- Surrounds a pipette's lower part and pushes the used tip off its cone. It also closes the handle's lower end.
- Datum: the cone's end, on its axis; mm.
- Cone: Ø6.8, widening 0.07 per mm to height 13. Cylinder above: Ø10.6 at 65, Ø13 at 69, Ø13.6 at 92, Ø14.7 at 94.4, Ø15.2 at 115; Ø19.2 is taken above that.
- Tip collar: Ø8.4, top at 9.0 when seated.
- Push rod: Ø2, end at 111, 6.85 to the right and 11.1 forward. Groove Ø1.35, 7.7 to 8.8 above its end. Stroke 5 down, up to 20 N; it also lifts the sleeve back.
- Handle opening: R10 arcs about the axis and a line 9.5 forward. Its edge is at 100.3, arching up on R50 to 105 in front.
- Comes off by hand, without tools, for steam at 121 °C, 20 min. Wiped with 70% ethanol.
- 20,000 a year.

Three jobs meet in one moulding: a mouth for the tip, a shoe for the handle and a fork for the rod. PP stands steam and ethanol, and bends enough for a snap.

- **Mouth.** The Ø7.9 bore catches the Ø8.4 collar by 0.25 mm a side and clears the cone by 0.2. The pressure is 20 / 6.4 mm² = 3.1 MPa. It starts 0.7 mm above the collar, so a seated tip does not touch it.
- **Tube.** Walls are about 1.2 mm. The bore widens upward with the cylinder, so the gap grows as the sleeve moves down.
- **Shoe.** It follows the handle's arched edge, 0.2 mm inside it, with 0.25 mm of side play at its top.
- **Fork.** The rod pushes on a solid pedestal, so the beads carry only the return. Each prong springs out 0.3 mm to pass the Ø2 rod when the sleeve is pulled.

The rod pushes 13 mm off the axis. Mouth and shoe, some 100 mm apart, take that tilt with 20 × 13 / 100 = 2.6 N.

The model, in CadQuery:

```python
"""Ejector sleeve. Heights count from 3 mm below the cone's end, so they are 3 more than the brief's; forward is -y."""

from math import radians, tan
import cadquery as cq

DRAFT = 0.6
SLEEVE_Z, SLEEVE_BORE, SLEEVE_TOP_Z = 12.7, 7.9, 114
HANDLE_Z = 103.3
NOSE = 9.5
ROOM_R = 10.05
ROOM_TAPER = 0.52
MOUTH_R, MOUTH_Y = 50, 2
LINK_AT = (6.85, -11.1)
LINK_D = 2
FORK_W = 3
FORK_H = 9.5
GROOVE_AT = 7.7
GROOVE_D = 1.35
GROOVE_FLANK = 0.25


def room_r(z):
    return ROOM_R - (z - HANDLE_Z) * tan(radians(ROOM_TAPER))


def revolved(*points):
    """A round piece, from the (radius, height) points of its half section."""
    return cq.Workplane("XZ").polyline(points).close().revolve(360, (0, 0), (0, 1))


def oval(z, radius, depth):
    """The handle's outline at a height, carried down with draft: two arcs, NOSE apart, and their tangents."""
    low = radius - depth * tan(radians(DRAFT))
    return (
        cq.Workplane("XY", origin=(0, -NOSE / 2, z))
        .slot2D(NOSE + 2 * radius, 2 * radius, 90)
        .workplane(offset=-depth)
        .slot2D(NOSE + 2 * low, 2 * low, 90)
        .loft()
    )


def mouth(lift=0):
    """What lies below the handle's arched lower end."""
    z = HANDLE_Z + lift
    return (
        cq.Workplane("YZ")
        .moveTo(60, z)
        .lineTo(MOUTH_Y, z)
        .threePointArc(
            (MOUTH_Y - 0.6 * MOUTH_R, z + 0.2 * MOUTH_R),
            (MOUTH_Y - 0.8 * MOUTH_R, z + 0.4 * MOUTH_R),
        )
        .lineTo(MOUTH_Y - 0.8 * MOUTH_R, z - 30)
        .lineTo(60, z - 30)
        .close()
        .extrude(40, both=True)
    )


r, top = SLEEVE_BORE / 2, SLEEVE_TOP_Z
depth = top - (HANDLE_Z - 2)

# the fork's pedestal
spread = 2 * (top - HANDLE_Z) * tan(radians(DRAFT))
pedestal = (
    cq.Workplane("XY", origin=(LINK_AT[0] - FORK_W / 2 + 3, LINK_AT[1], top))
    .rect(6, 6.4)
    .workplane(offset=HANDLE_Z - top)
    .rect(6 + spread, 6.4 + spread)
    .loft()
)

# the shoe that closes the handle's lower end
room = oval(top, room_r(top) - 1.45, depth).cut(mouth(1.7)).cut(pedestal)
sleeve = oval(top, room_r(top) - 0.25, depth).cut(mouth(0.2)).cut(room)

sleeve = sleeve.union(
    revolved((0, SLEEVE_Z), (5, SLEEVE_Z), (5.4, SLEEVE_Z + 0.4), (6.8, 67), (8.3, 71.7), (9.1, 105.4), (0, 105.4))
)
sleeve = sleeve.cut(
    revolved((0, SLEEVE_Z), (r, SLEEVE_Z), (4.3, 16), (5.65, 67.5), (7.15, 72.5), (8, 108), (0, 108))
)

# a fork that snaps into the link's groove, and pulls off at about 18 N
slot, bead = LINK_D / 2 + 0.05, GROOVE_D / 2 + 0.02
prong = [
    (slot, 0),
    (slot + 2, 0),
    (slot + 1.15, FORK_H),
    (slot + 0.25, FORK_H),
    (bead, GROOVE_AT + 0.6),
    (bead, GROOVE_AT + 0.05),
    (slot, GROOVE_AT + 0.05 - GROOVE_FLANK),
]
for side in (1, -1):
    sleeve = sleeve.union(
        cq.Workplane("YZ", origin=(*LINK_AT, top))
        .polyline([(side * y, z) for y, z in prong])
        .close()
        .extrude(FORK_W / 2, both=True)
    )

result = sleeve
```
